On a spraying drone's rectangular frame, this member joins the left and right corner blocks at the front, and again at the rear, and carries equipment above and below; 800 are needed a year. Measured from its middle, the blocks' shoulders stand 148 mm out on each side, and from each a tongue 72.2 mm high and 22.2 mm thick reaches 30 mm inward, with cross holes for M5 bolts 123 mm out and 22 mm above and below the centre line; a tray hangs 37.5 mm below that line on M5 screws at ±30 and ±100 mm, and a deck or socket stands 37.5 mm above it on M5 screws at ±45 mm. At full thrust the arms bend the member upward at its ends with 292 N m, outdoors and in drifting farm chemicals.

The tongues call for a hollow section, and the bending for a tall one. I use drawn 6061-T6 box tube, 75 × 25 mm with a 1.2 mm wall, sawn to 296 mm. Its inside is 22.6 × 72.6 mm, which leaves 0.2 mm a side around the tongues for adhesive.

The section modulus is 4,220 mm³, so 292 N m gives 69 MPa. A 7 mm hole in the lower wall raises the mean to about 78 MPa, and the hole's edge sees more, still in an alloy that yields near 240 MPa.

A 1.2 mm wall is too thin to tap, and its inside can't be reached with a nut. So the tray's four holes and the deck's two are 7 mm, for M5 blind rivet nuts. The corner bolts pass through both side walls in 5.5 mm holes. All holes are drilled in a jig, and anodising protects the tube. The hole pattern is symmetrical, so one piece serves front and rear.

The model, in CadQuery:

```python
"""Cross member."""

import cadquery as cq

RAIL_W, RAIL_H, RAIL_WALL, RAIL_EDGE = 25, 75, 1.2, 1
CROSS_END = 148
BOLT_IN = 25
BOLT_Z = 22
RIVET_NUT_D = 7
TRAY_SCREWS_X, DECK_SCREW_X = (-100, -30, 30, 100), 45
CLEAR = {2.5: 2.9, 3: 3.4, 4: 4.5, 5: 5.5, 6: 6.6, 8: 9}

end = CROSS_END

tube = (
    cq.Workplane("XY")
    .box(RAIL_W, 2 * end, RAIL_H)
    .edges("|Y")
    .fillet(RAIL_EDGE)
    .cut(cq.Workplane("XY").box(RAIL_W - 2 * RAIL_WALL, 2 * end + 2, RAIL_H - 2 * RAIL_WALL))
)

tube = (
    tube.copyWorkplane(cq.Workplane("YZ", origin=(RAIL_W / 2, 0, 0)))
    .rarray(2 * (CROSS_END - BOLT_IN), 2 * BOLT_Z, 2, 2)
    .hole(CLEAR[5])
    .copyWorkplane(cq.Workplane("XY", origin=(0, 0, -RAIL_H / 2)))
    .pushPoints([(0, y) for y in TRAY_SCREWS_X])
    .circle(RIVET_NUT_D / 2)
    .cutBlind(2 * RAIL_WALL)
    .copyWorkplane(cq.Workplane("XY", origin=(0, 0, RAIL_H / 2)))
    .pushPoints([(0, s * DECK_SCREW_X) for s in (1, -1)])
    .circle(RIVET_NUT_D / 2)
    .cutBlind(-2 * RAIL_WALL)
)

result = tube
```
